Two of these gears step up the speed in a rotisserie's clockwork, so 40,000 are needed a year. Each turns a 10-tooth steel pinion of module 0.8, with a profile shift of +0.4 and a tip diameter of 9.9 mm, 4.4 times as fast at a centre distance of 21.6 mm. Each sits on a hardened shaft. From the end face of that shaft's own pinion there follow 0.5 mm of knurled seat, 5.2 mm in diameter, 0.5 mm of groove, 4.4 mm, and a 0.4 mm rim, 5.0 mm. The gear has to lie against that end face and end level with the groove's far side. It carries up to 0.066 N m, without oil, at up to 300 °C, where a press fit alone can't be trusted.

The ratio gives 44 teeth, and a shift of −0.4 matches the pinion's +0.4 at 21.6 mm. Seat and groove leave 1 mm of thickness. The tooth force is 0.066 N m / 17.6 mm = 3.8 N, which bends a tooth with less than 30 MPa.

C260 brass runs dry against the steel pinion and can be staked. The teeth are 0.94 mm thick at the pitch circle, about the thickness of the sheet, so the whole outline can be blanked in a compound die.

The bore is 5.12 mm, a press fit of 0.08 mm on the knurl, and it slips over the 5 mm rim. The shaft is too hard to rivet, so the brass is moved instead: a ring punch at 3.1 mm radius, 0.35 mm deep, pushes a 0.5 mm thick lip into the groove. It reaches 0.3 mm behind the rim, so the wheel stays put when the fit relaxes.

The model, in CadQuery:

```python
"""Train wheel, as staked on its shaft: z = 0 is the staked face, and the face at z = WHEEL_T lies against the shaft's own pinion."""

from math import acos, cos, degrees, pi, radians, sin, tan
import cadquery as cq

MODULE, SHIFT, BACKLASH = 0.8, 0.4, 0.08
WHEEL_TEETH = 44
WHEEL_T = 1
SEAT_D = 5.2
SEAT_TIGHT = 0.08
GROOVE_D = 4.4
GROOVE_W = 0.5
STAKE_R, STAKE_W, STAKE_DEEP = 3.1, 0.8, 0.35  # the ring that the staking punch leaves in a wheel


def polar(radius, angle):
    return radius * cos(radians(angle)), radius * sin(radians(angle))


def gear(teeth, shift):
    """Involute teeth of 20 degrees; the first points along x."""
    pitch = MODULE * teeth / 2
    base, tip, root = pitch * cos(radians(20)), pitch + MODULE * (1 + shift), pitch - MODULE * (1.25 - shift)
    thickness = MODULE * (pi / 2 + 2 * shift * tan(radians(20))) - BACKLASH

    def flank(radius, side, angle):
        roll = acos(min(1, base / radius))
        return polar(radius, angle + side * degrees(thickness / 2 / pitch + tan(pi / 9) - pi / 9 - tan(roll) + roll))

    middle = (base + tip) / 2
    wheel = cq.Workplane("XY").moveTo(*flank(root, -1, 0))
    for angle in [360 / teeth * i for i in range(teeth)]:
        wheel = (
            wheel.lineTo(*flank(base, -1, angle))
            .threePointArc(flank(middle, -1, angle), flank(tip, -1, angle))
            .lineTo(*flank(tip, 1, angle))
            .threePointArc(flank(middle, 1, angle), flank(base, 1, angle))
            .lineTo(*flank(root, 1, angle))
            .lineTo(*flank(root, -1, angle + 360 / teeth))
        )
    return wheel.close()


stake = (
    cq.Workplane("XZ")
    .polyline([(STAKE_R - STAKE_W / 2, 0), (STAKE_R + STAKE_W / 2, 0), (STAKE_R, STAKE_DEEP)])
    .close()
    .revolve(360, (0, 0, 0), (0, 1, 0))
)

result = (
    gear(WHEEL_TEETH, -SHIFT)
    .extrude(WHEEL_T)
    .faces(">Z")
    .workplane(origin=(0, 0, 0))
    .cboreHole(GROOVE_D, SEAT_D - SEAT_TIGHT, WHEEL_T - GROOVE_W)
    .cut(stake)
)
```
